A motor controller sits on top of a drone's arm, under the rotor, and this piece covers it and sheds its heat: about 25 W in 40 °C air, with some 9 m/s of downwash and spray. Heights are from the arm's axis and distances inboard from the motor's: two ribs, 42 mm over their outer sides, have M3 side threads 28 mm up at 98 and 145 mm; the board, 41.8 mm wide, has its top at 38.6 mm, with 2.3 mm high transistors around 95.5 mm under a soft 25 × 30 mm pad that should be squeezed from 1 to 0.7 mm, and is held up by M3 screws 18 mm to each side there. End covers meet the piece at 83 and 165 mm, blades sweep past 58 mm up, and 1,600 are made a year.

Heat has to leave through the top, so the piece is a channel upside down over the ribs, with the transistors pressed to its roof. The section is the same all along and 6063 conducts well: it is extruded and sawn to 82 mm, and its close fits are milled.

The roof's underside is at 41.6 mm, which squeezes the pad to 0.7 mm. The channel is 42.2 mm wide, a sliding fit on the ribs. The top ends at 50 mm, 8 mm under the blades.

Ten slots, 3 mm wide and 6.5 mm deep, are cut across it. Over most of the transistors the roof stays solid, 8.4 mm thick, to spread the heat and hold the board's M3 threads. The outside comes to about 0.013 m². At 50 W/m²K, 25 W warms it by some 38 K, which is still to be tested.

The part in CadQuery (millimetres):

```python
"""Controller case. A channel over the mount's ribs, slotted across into cooling fins; two screws draw the board's transistors up against its roof."""

import cadquery as cq

RIB_Y = (15.5, 21)
CASE_PLAY = 0.1
CASE_X, CASE_HALF, CASE_Z, CASE_TOP_HALF, CASE_SHOULDER, CASE_ROOF = (-165, -83), 24, (22, 50), 17, 45, 41.6
FIN_SLOT, FIN_ROOT, FIN_SLOTS = 3, 43.5, [-87.5] + [-121.5 - 5 * k for k in range(9)]
CASE_SCREWS_X = (-98, -145)
CASE_SCREW_Z = 28
ESC_SCREW_Y = 18
FET_X = -95.5


def both(half):
    """The corners of a symmetric outline, from those on its +x side."""
    return [*half, *((-x, y) for x, y in reversed(half) if x)]


ESC_HOLES = [(FET_X, y) for y in (-ESC_SCREW_Y, ESC_SCREW_Y)]
CASE_OUTLINE = [(CASE_HALF, CASE_SHOULDER), (CASE_TOP_HALF, CASE_Z[1])]

inner = RIB_Y[1] + CASE_PLAY
case = (
    cq.Workplane("YZ", origin=(CASE_X[0], 0, 0))
    .polyline(both([(inner, CASE_ROOF), (inner, CASE_Z[0]), (CASE_HALF, CASE_Z[0]), *CASE_OUTLINE]))
    .close()
    .extrude(CASE_X[1] - CASE_X[0])
    .edges("|X")
    .filter(lambda e: e.Center().z > FIN_ROOT)
    .fillet(1.5)
)

fin_slots = (
    cq.Workplane("XY", origin=(0, 0, FIN_ROOT))
    .pushPoints([(x, 0) for x in FIN_SLOTS])
    .rect(FIN_SLOT, 60)
    .extrude(20)
)
case_screws = (
    cq.Workplane("XZ", origin=(0, CASE_HALF, 0))
    .pushPoints([(x, CASE_SCREW_Z) for x in CASE_SCREWS_X])
    .circle(3.4 / 2)
    .extrude(2 * CASE_HALF)
)
esc_screws = (
    cq.Workplane("XY", origin=(0, 0, CASE_ROOF))
    .pushPoints(ESC_HOLES)
    .circle(3 / 2)
    .extrude(CASE_Z[1] - CASE_ROOF)
)

result = case.cut(fin_slots).cut(case_screws).cut(esc_screws)
```
